- Holds the knee servo inside a robot's left thigh, and carries the pivot opposite the servo's output. Five a year.
- Datum: knee axis along x, outward positive; y backward; z up the thigh.
- Servo: case 35 x 15, z -7.5 to 27.5, ears seated at x = 4.3, ear holes at z -11 and 31, rear end at x = -16.7. Stall 1.5 N m.
- Shin: a fork with inner faces at x = ±20.8. Its inner cheek runs on a sleeve clamped by an M2 screw on the axis, and needs a 1.3 mm gap. Its front wall's inside is at y = -13.8, below the knee; the lip on top of that wall leans in to 13.45 mm from the axis.
- Thigh's inner cheek: face at x = -19.5, M2 screws at (y, z) = (-3, 31) and (8, 38).
- Thigh's front: 3 mm spacers end at y = -13.8, M2 screws at x -10.2 and -1.2, z 29.
- Three servo leads pass up behind the servo and need tying.

Output and pivot must stay in line under load, so one folded channel holds both: an ear plate, a web across the front and a back plate. It is 2 mm 5052-H32, as every screw that meets it needs a thread.

The back plate lies on the thigh's inner cheek at x = -19.5, which gives the shin its 1.3 mm gap and clears the servo's end by 0.8 mm. It runs up to z = 42.6 to reach the side screws.

At stall the servo's ears push with 1.5 N m / 42 mm = 36 N. Beside the window only 2 mm of sheet is left, so the web runs on to z = 35, past the upper ear, and the ear's bridge doesn't hang on those thin strips. The window lies 2 mm from the bend between web and ear plate, and the front screw hole at x = -1.2 only 0.5 mm. Folding would pull both out of shape, so the sheet is folded without them. Then the window is milled from outside with a 1 mm cutter, which its notch's corners need, and the ear holes are drilled in the same clamping; the two front holes are drilled in another. All are open to the tool, and five a year can bear two more clampings.

Below the knee the ear plate ends in a 13 mm radius, 0.8 mm inside the shin's front wall and 0.45 mm inside its lip, which sweeps past as the knee bends. At the top it widens to y = 13 for a 3 mm hole, where a cable tie holds the leads beside the ear.

The model, in build123d:

```python
"""Left knee clamp."""

import math
from collections import namedtuple
from build123d import *

B = 2  # frames, clamps and all that is tapped: one diameter of M2 thread, tightened to 0.15 N m
T = 1.2  # limb shells and light brackets
BEND_B = 2 * B
TAPPED = 2.0


class Servo:
    """A hobby servo about its output: the ears' underside is z = 0, the long end lies at -x, the lead leaves at +x."""

    def __init__(self, name, length, width, near, up, down, collar, spline, stall, amps, speed, grams):
        self.name, self.length, self.width, self.near, self.far = name, length, width, near, length - near
        self.up, self.down, self.collar, self.spline = up, down, collar, spline
        self.holes = (near + EAR_PITCH, -self.far - EAR_PITCH)
        self.face = up + collar + HORN_H  # ears to the horn's face
        self.rail = width / 2 + RAIL_W  # axis to the edges of its clamp's ear plate
        self.web = self.rail + BEND_B  # and to the outside of the clamp's web
        self.swing = self.holes[0] + EAR_END  # radius that the near ear sweeps
        self.ear_top = EAR_END - self.holes[1] + 0.5  # an ear plate reaches this far at least
        self.stall, self.amps, self.speed, self.grams = stall, amps, speed, grams


EAR_PITCH = 3.5
EAR_END = 2
WINDOW_PLAY, RAIL_W = 0.25, 2.3  # round a servo's case, and from the case to the edge of a clamp's ear plate
NOTCH_W, NOTCH_L = 4.6, 1.5  # lets the lead through a window beside the case
Spline = namedtuple("Spline", "d screw pitch tapped")  # its diameter, and the thread and depth of its centre screw's hole
LEG_SPLINE = Spline(5.9, 3, 0.5, 6.5)
HORN_H = 5
LEG = Servo("Leg servo", 35, 15, 7.5, 9.5, 21, 2, LEG_SPLINE, stall=1.5, amps=2.6, speed=420, grams=40)
FORK_GAP = 1.3  # the bush's flange, and end play for the bends of fork and clamp
LEG_W = 44
HALF = LEG_W / 2
HORN_X = HALF - T  # a fork's inner faces
EAR_X = HORN_X - LEG.face
BACK_X = FORK_GAP - HORN_X  # a clamp's back plate
WEB, RAIL = LEG.web, LEG.rail  # of the clamps at hip pitch, knee and ankle pitch
KNEE_SIDE, KNEE_FRONT = [(-3, 31), (8, 38)], [(-11.5, 29), (-2.5, 29)]  # screws (y, z) and (x, z), from the knee, but x from the thigh's middle, which lies FORK_GAP further out
TIE_HOLE, TIE_REACH = 3, 5.2  # for a cable tie in a clamp: the hole, and from its middle to the edge that the tie goes round
KNEE_TOP = 35
KNEE_EDGE = 13  # the knee clamp's ear plate widens to here, so that its tie lies beside the servo's ear
KNEE_TIE = (KNEE_EDGE - TIE_REACH, KNEE_TOP - 3.5)
Z = Vector(0, 0, 1)
CUT = Mode.SUBTRACT


def sin(angle):
    return math.sin(math.radians(angle))


def cos(angle):
    return math.cos(math.radians(angle))


def side(x):
    """Sketches in (y, z); extrudes toward +x."""
    return Plane.YZ.offset(x)


def front(y):
    """Sketches in (x, z); extrudes toward -y."""
    return Plane.XZ.offset(-y)


def level(z):
    """Sketches in (x, y); extrudes upward."""
    return Plane.XY.offset(z)


class Outline(BaseSketchObject):
    """A polygon of corners (u, v), or (u, v, radius) where they are rounded."""

    def __init__(self, corners, mode=Mode.ADD):
        points, edges, ends = [Vector(c[0], c[1]) for c in corners], [], []
        for k, (p, corner) in enumerate(zip(points, corners)):
            radius = corner[2] if len(corner) > 2 else 0
            a, b = (points[k - 1] - p).normalized(), (points[(k + 1) % len(points)] - p).normalized()
            half = a.get_angle(b) / 2
            back = radius * cos(half) / sin(half)
            ends.append((p + a * back, p + b * back))
            if radius:
                edges.append(Edge.make_three_point_arc(p + a * back, p + (a + b).normalized() * (radius / sin(half) - radius), p + b * back))
        edges += [Edge.make_line(ends[k - 1][1], end[0]) for k, end in enumerate(ends) if (end[0] - ends[k - 1][1]).length > 1e-6]
        face = Face(Wire(edges))
        super().__init__(face if face.normal_at().Z > 0 else -face, mode=mode)


class Section(Outline):
    """The section of bent sheet: path is one of its faces, and the metal lies to the left of it."""

    def __init__(self, path, t=T, radii=None):
        points = [Vector(*p) for p in path]
        ways = [(b - a).normalized() for a, b in zip(points, points[1:])]
        near, far = [], []
        for p, a, b, r in zip(points, [ways[0], *ways], [*ways, ways[-1]], [0, *(radii or [t] * (len(path) - 2)), 0]):
            q = p + Z.cross(a + b) * (t / (1 + a.dot(b)))
            outer = a.cross(b).Z > 0
            near.append((p.X, p.Y, r and r + t * outer))
            far.append((q.X, q.Y, r and r + t * (not outer)))
        super().__init__(near + far[::-1])


def Patch(u0, u1, v0, v1, r=0, mode=Mode.ADD):
    Outline([(u0, v0, r), (u1, v0, r), (u1, v1, r), (u0, v1, r)], mode)


def Holes(points, d, mode=CUT):
    with Locations(*points):
        Circle(d / 2, mode=mode)


def ServoSeat(servo, at, turn, d=TAPPED):
    """Window, notch for the lead and ear holes; turn is the way of the servo's short end."""
    with Locations(Location(at, turn)):
        with Locations((servo.near - servo.length / 2, 0)):
            RectangleRounded(servo.length + 2 * WINDOW_PLAY, servo.width + 2 * WINDOW_PLAY, 0.6, mode=CUT)
        with Locations((servo.near, 0)):
            RectangleRounded(2 * NOTCH_L, NOTCH_W, 0.5, mode=CUT)
        Holes([(x, 0) for x in servo.holes], d)


def pierce(plane, depth, points, d):
    with BuildSketch(plane) as holes:
        Holes(points, d, Mode.ADD)
    extrude(holes.sketch, amount=depth, mode=CUT)


def clamp(servo, near, far, back, hand=1, shoulder=None):
    """The channel that holds a leg servo: ear plate, web, and a back plate for the pivot. The servo's long end is +z.
    The web runs on past the far ear, so that the ear's bridge doesn't hang on the window's thin rails."""
    rail, web, top = servo.rail, servo.web, max(far, servo.ear_top)
    with BuildPart() as channel:
        with BuildSketch(level(near)):
            Section([(BACK_X, -rail * hand), (BACK_X, -web * hand), (EAR_X, -web * hand), (EAR_X, -rail * hand)][::hand], B)
        extrude(amount=far - near)
        with BuildSketch(side(EAR_X - B)):
            Circle(servo.swing)
            Patch(-rail, rail, -servo.swing, 0, mode=Mode.INTERSECT)
            Outline([(y * hand, *z) for y, *z in [(-rail, near), (-rail, top), *(shoulder or [(4, top, 2), (rail, servo.far + 2, 2)]), (rail, near)]])
            ServoSeat(servo, (0, 0), -90)  # cut after folding, as the window lies 2 mm from the bend
        extrude(amount=B)
        with BuildSketch(side(BACK_X)):
            Outline([(y * hand, *z) for y, *z in [(-rail, near), (-rail, far), *back, (7, -7, 6), (-7, -7, min(4, near + 6)), (-7, near)]])
            Holes([(0, 0)], TAPPED)
        extrude(amount=B)
    return channel.part


with BuildPart() as knee:
    add(clamp(LEG, -1, KNEE_TOP, [(-4, KNEE_TOP), (12, 45, 3), (12, 30, 5)], shoulder=[(KNEE_EDGE, KNEE_TOP, 1.5), (KNEE_EDGE, LEG.far, 2), (RAIL, LEG.far - 5, 2)]))
    pierce(side(EAR_X - B), B, [KNEE_TIE], TIE_HOLE)
    pierce(side(BACK_X), B, KNEE_SIDE, TAPPED)
    pierce(front(B - WEB), B, [(x + FORK_GAP, z) for x, z in KNEE_FRONT], TAPPED)  # drilled after folding, as one lies 0.5 mm from the bend

result = knee.part
```
